Between a worm box and its motor sits an 8:1 helical stage; this is its case. Datum: the joint face to the worm box, on the worm's axis. The motor's axis is 40 mm lower.

- Worm box: 80 mm recess, 3.5 mm deep; 120 mm flange with four 6.6 mm holes on 100.
- Gear: 71.6 mm across, from 28 to 42 mm. Its far bearing is 32 x 10, from 43 mm.
- Bearing carrier: 75 mm, from 4 to 14 mm. Its O-ring stands out to 76 mm until squeezed.
- Pinion shaft: pinion 11 mm across, from 28 to 43 mm; bearing 40 x 12, from 46 mm.
- Motor flange: joint at 77 mm, 54 mm spigot, six M5 on 64.
- Load: 20 Nm at the worm box joint, 200 N gear thrust, and the motor's weight.
- 0.1 litres of oil for life; motor level or upright; hosing.
- Room: 85 mm to each side, 161 below, 99 above.
- 4,000 a year.

Two shafts, 40 mm apart, have to enter this case from opposite ends. The 71.6 mm gear comes in through the 75 mm bore on the worm box side, and the pinion shaft through the 54 mm bore on the motor side.

That also suits **pressure die casting in A380**. Each cavity narrows inward, so one core slide at each end forms it, and the same ends are then bored. At 4,000 a year the die pays.

- **Bearing seats:** the 32 and 40 mm seats overlap in depth. On 40 mm centres, 40 - 16 - 20 leaves 4 mm of metal between them.
- **Carrier bore:** a circlip holds the carrier. The O-ring must pass its groove, so the mouth there is 77 mm wide. The 76 mm ring meets metal only at the lead-in behind it.
- **Worm box joint:** a 3 mm spigot centres the body. The box's flange has plain holes, so the body is tapped for four M6 studs.
- **Pockets** cored from both ends keep the walls even.

CAD program (CadQuery, mm):

```python
"""Stage body. z runs from the worm box joint toward the motor; y is up."""

import cadquery as cq
from math import cos, radians, sin, tan

STOCK, EDGE = 0.5, 0.4  # machining stock on die castings; chamfer of turned edges
PLAY = 0.04
END_PLAY = 0.2  # of a shaft between its two ball bearings
RING_LEAD = 2
PITCH = {5: 0.8, 6: 1}
BALL = {6201: (12, 32, 10), 6203: (17, 40, 12)}  # ISO 15
UP, DOWN = 1, -1  # along z: toward the motor, toward the worm box


def polar(radius, angle):
    return radius * cos(radians(angle)), radius * sin(radians(angle))


def circle_of(d, count, start, z):
    return [(*polar(d / 2, start + 360 * k / count), z) for k in range(count)]


FLANGE_D = 120
FLANGE_CIRCLE = 100
FLANGE_SPIGOT = 80
OFFSET = 40
STAGE_DISC = 9.5
STAGE_FLAT = 40.5
STAGE_STEP = 46.5
STAGE_END = 77
CARRIER_D = 75
CARRIER_MOUTH = 77
CARRIER_FACE = 4
CARRIER_SEAT = 14
GEAR_BEARINGS = (12, 43)
PINION_BEARINGS = (46, 72)
BELL_SPIGOT = 54
BELL_CIRCLE = 64
# tapped holes: places, way, d, depth, tapped length
STUD_TAPS = (circle_of(FLANGE_CIRCLE, 4, 45, 0), UP, 6, 14, 12)
BELL_TAPS = ([(x, y - OFFSET, z) for x, y, z in circle_of(BELL_CIRCLE, 6, 0, STAGE_END)], DOWN, 5, 15, 13)


def outline(points):
    """A sketch through the points; a third number rounds that corner."""
    flat = cq.Sketch().face(cq.Wire.makePolygon([cq.Vector(p[0], p[1], 0) for p in points], close=True))
    for x, y, radius in (p for p in points if len(p) == 3):
        flat = flat.reset().vertices(cq.selectors.NearestToPointSelector((x, y, 0))).fillet(radius)
    return flat.reset()


def revolved(points, on=(0, 0, 0)):
    """The solid of a section (r, z), turned about a line along z through a point."""
    return cq.Workplane("XZ", origin=on).placeSketch(outline(points)).revolve(360, (0, 0), (0, 1))


def steps(z, *rows):
    """The profile (r, z) of a bore's diameters in a row, each (d, where it ends), with chamfers on the edges that stand out; a cone also has the d at its end."""
    along, points = EDGE if rows[-1][1] > z else -EDGE, []
    before = rows[0][0] + 2
    for d, end, *cone in rows:
        last = cone[0] if cone else d
        points += [(d / 2 + EDGE, z), (d / 2, z + along)] if before - d > 4 * EDGE and not cone else [(d / 2, z)]
        points.append((last / 2, end))
        z, before = end, last
    return list(dict.fromkeys(points))


def lead_in(d, mouth, deep):
    """The row of a bore's 20 degree lead-in."""
    return d + 2 * abs(deep) * tan(radians(20)), mouth + deep, d


def spigot(inner, d, end, face, rim):
    """The profile over a spigot's end, along it and out across the face that it stands on."""
    r = (d - PLAY) / 2
    return [(inner, end), (r - EDGE, end), (r, end + (EDGE if face > end else -EDGE)), (r, face), (rim, face)]


def within(profile, on=(0, 0, 0)):
    """All between a profile and its axis: a shaft, or the room of a bore."""
    return revolved([(0, profile[0][1]), *profile, (0, profile[-1][1])], on)


def beyond(profile):
    """The stock outside a spigot's profile."""
    (r0, z0), (r1, z1) = profile[0], profile[-1]
    z = z0 + (2 if z0 > z1 else -2)
    return revolved([(r0, z), *profile, (r1, z)])


def ring(inner, outer, z, high, on=(0, 0, 0)):
    return revolved([(inner / 2, z), (outer / 2, z), (outer / 2, z + high), (inner / 2, z + high)], on)


def drilled(places, way, d, depth, thread):
    """The room of holes: threads at their major diameter, the core drill beyond."""
    return [
        cq.Workplane("XY", origin=(0, 0, -way * STOCK)).pushPoints(places).circle(across / 2).extrude(way * (deep + STOCK))
        for across, deep in [(d, thread), (d - PITCH[d], depth)]
    ]


def rib(on, at, long, wide, high, taper=1.5, corner=0):
    """A block raised from a workplane, with draft."""
    block = on.center(*at).rect(long, wide).extrude(high, taper=taper)
    if corner:
        # the edges between the drafted sides
        block = block.edges().filter(lambda e: abs(on.plane.toLocalCoords(e.Center()).z - high / 2) < high / 4).fillet(corner)
    return block


def flange_pockets(inner, outer, deep):
    """Cored pockets between a flange's four bolt holes"""
    flat = (
        cq.Sketch()
        .circle(outer)
        .circle(inner, mode="s")
        .rect(2 * inner + 40, 14, mode="s")
        .rect(14, 2 * inner + 40, mode="s")
        .vertices()
        .fillet(2)
        .reset()
    )
    on = cq.Plane(origin=(0, 0, -STOCK), xDir=(1, 1, 0), normal=(0, 0, 1))
    return cq.Workplane(on).placeSketch(flat).extrude(deep, taper=4)


INPUT_AXIS = (0, -OFFSET, 0)
STAGE_TURNED = spigot(36, FLANGE_SPIGOT, -3, 0, FLANGE_D / 2 + 1)
CARRIER_SEAT_BORED = steps(-3, (CARRIER_MOUTH, CARRIER_FACE), lead_in(CARRIER_D, CARRIER_FACE, RING_LEAD), (CARRIER_D, CARRIER_SEAT))
GEAR_SEAT_BORED = steps(GEAR_BEARINGS[1], (BALL[6201][1], GEAR_BEARINGS[1] + BALL[6201][2] + END_PLAY))
PINION_SHOULDER = PINION_BEARINGS[0] + BALL[6203][2]
PINION_SEATS_BORED = steps(STAGE_END, lead_in(BELL_SPIGOT, STAGE_END, -RING_LEAD), (BELL_SPIGOT, PINION_SHOULDER), (BALL[6203][1], PINION_BEARINGS[0]))
CARRIER_CLIP_GROOVE = (CARRIER_D - 2, 80, CARRIER_FACE - 2.65, 2.65)  # DIN 472 77 x 2.5
GEAR_ROOM = [(37.2, -3 - STOCK), (36.95, CARRIER_SEAT - STOCK), (36.75, CARRIER_SEAT - STOCK), (36.4, GEAR_BEARINGS[1]), (15.7, GEAR_BEARINGS[1]), (15.4, 52.5)]
PINION_ROOM = [(26.7, STAGE_END + STOCK), (26.3, PINION_SHOULDER + STOCK), (19.7, PINION_SHOULDER + STOCK), (19.4, PINION_BEARINGS[0] + STOCK), (16, PINION_BEARINGS[0] + STOCK),
               (15.7, 42), (8.5, 42), (8, 24, 1)]
FLANGE_LAND = 45.5


def stage_body_casting():
    # the bearing block behind the gear case, with its sloping roof
    half = (
        cq.Workplane("YZ")
        .polyline([(-25, 40), (STAGE_FLAT + 2, 40), (36.5, 62), (10, 74.5), (-25, 74.5)])
        .close()
        .extrude(22.5, taper=1.5)
    )
    half = half.union(rib(cq.Workplane("YZ"), (0, STAGE_STEP / 2 + 2), 90, STAGE_STEP - 4, 45, 1))
    # the eight-sided gear case
    case = outline([(0, -STAGE_FLAT), (16.8, -STAGE_FLAT), (STAGE_FLAT, -16.8, 3), (STAGE_FLAT, 16.8, 2), (16.8, STAGE_FLAT, 2), (0, STAGE_FLAT + 0.5)])
    half = half.intersect(cq.Workplane("XY").placeSketch(case).extrude(STAGE_END))
    half = half.union(rib(cq.Workplane("YZ", origin=(STAGE_FLAT - 1, 0, 0)), (0, 26), 15, 39, 1.8, 10))
    # the ridge along the roof
    half = half.union(
        cq.Workplane("YZ")
        .polyline([(STAGE_FLAT, 8), (STAGE_FLAT + 2, 8), (STAGE_FLAT + 2, 45), (37, 59)])
        .close()
        .extrude(2, taper=3)
    )
    for y in (15, -12):  # gussets
        half = half.union(
            cq.Workplane("YZ", origin=(22, y, STAGE_STEP + 3))
            .rect(3.4, 12)
            .workplane(offset=16)
            .center(0, -5)
            .rect(2.4, 2)
            .loft()
        )
    # the side screw's lobe runs out along the body
    lobe = cq.Wire.makeCircle(5.3, cq.Vector(BELL_CIRCLE / 2, -OFFSET, STAGE_END + STOCK), cq.Vector(0, 0, 1))
    half = half.union(cq.Workplane(obj=cq.Solid.extrudeLinear(lobe, [], cq.Vector(-7, 0, -70))))
    # the ridge along an upper screw
    half = half.union(cq.Workplane("XY", origin=(20, -13.5, STAGE_STEP - 2)).circle(5.5).extrude(STAGE_END + STOCK - STAGE_STEP + 2))
    # the boss for a lower stud
    half = half.union(rib(cq.Workplane("YZ", origin=(20, 0, 0)), (STUD_TAPS[0][3][1], 12), 13, 13, 21.5, 2, 2))

    body = half.mirror("YZ", union=True)
    body = body.union(within([(40.3, -3 - STOCK), (40.5, -STOCK), (FLANGE_D / 2, -STOCK), (FLANGE_D / 2, STAGE_DISC - 0.5, 1), (36, STAGE_DISC + 0.4)]))
    body = body.union(within([(15, 7.5), (29, 8), (32.5, STAGE_END + STOCK)], INPUT_AXIS))
    # upper and lower screw lobes
    lobes = (
        cq.Workplane("XY", origin=(0, -OFFSET, 59))
        .placeSketch(outline([(-21.5, 20), (-21.5, 32.8, 5), (0, 33.6), (21.5, 32.8, 5), (21.5, 20)]))
        .extrude(STAGE_END + STOCK - 59)
    )
    body = body.union(lobes).union(lobes.rotate((0, -OFFSET, 0), (0, -OFFSET, 1), 180))
    for room in [within(GEAR_ROOM), within(PINION_ROOM, INPUT_AXIS), pinion_pocket(), *stage_pockets()]:
        body = body.cut(room)
    return body


def stage_pockets():
    """Cored from the flange's side to keep the body's walls even"""
    lower = (
        cq.Workplane("XY", origin=(0, 0, -STOCK))
        .placeSketch(crescent(26.3, -OFFSET, FLANGE_LAND - 14, -14))
        .extrude(39, taper=1.2)
        .cut(within([(11.5, 20, 3), (12.2, 44)], INPUT_AXIS))
        .union(flange_pockets(FLANGE_LAND, 56, 6))
    )
    for a in range(45, 360, 90):
        on = cq.Plane(origin=(0, 0, -STOCK), xDir=(*polar(1, a), 0), normal=(0, 0, 1))
        lower = lower.union(rib(cq.Workplane(on), (43.5, 0), 3.6, 18, 5, 3, 1))

    arch = (
        outline([(-19.5, 10), (19.5, 10), (19.5, 29), (13, 33), (-13, 33), (-19.5, 29)])
        .circle(19.3, mode="s")
        .reset()
        .vertices()
        .fillet(1.2)
        .reset()
    )
    roof = cq.Plane(origin=(0, 10, 71), xDir=(1, 0, 0), normal=(0, *polar(1, 65)))
    above = cq.Workplane(roof).rect(200, 200).extrude(50)
    upper = [
        cq.Workplane("XY", origin=(0, 0, GEAR_BEARINGS[1])).placeSketch(flat).extrude(27, taper=1.2).cut(above)
        for flat in (arch, crescent(14.9, 0, 29.3, -OFFSET))
    ]
    cones = [cq.Workplane(obj=cq.Solid.makeCone(2.6, 2.2, 15, cq.Vector(x, -13, GEAR_BEARINGS[1]), cq.Vector(0, 0, 1))) for x in (-16.5, 16.5)]
    return [lower, *upper, *cones]


def crescent(r, y, bite_r, bite_y):
    return (
        cq.Sketch()
        .push([(0, y)])
        .circle(r)
        .reset()
        .push([(0, bite_y)])
        .circle(bite_r, mode="s")
        .reset()
        .vertices(">Y" if bite_y > y else "<Y")
        .fillet(2)
        .reset()
    )


def pinion_pocket():
    """Cored round the pinion's bearing"""
    pocket = revolved([(22.8, PINION_SHOULDER + STOCK), (23.2, 46), (25.7, 46), (26.1, PINION_SHOULDER + STOCK)], INPUT_AXIS)
    return pocket.cut(rib(cq.Workplane("XY", origin=(0, 0, 45)), (0, -18), 21, 16, 16))


body = stage_body_casting()
for room in [beyond(STAGE_TURNED), within(CARRIER_SEAT_BORED), within(GEAR_SEAT_BORED), ring(*CARRIER_CLIP_GROOVE)]:
    body = body.cut(room)
for room in [ring(2, 90, STAGE_END, 1, INPUT_AXIS), within(PINION_SEATS_BORED, INPUT_AXIS), *drilled(*STUD_TAPS), *drilled(*BELL_TAPS)]:
    body = body.cut(room)

result = body
```
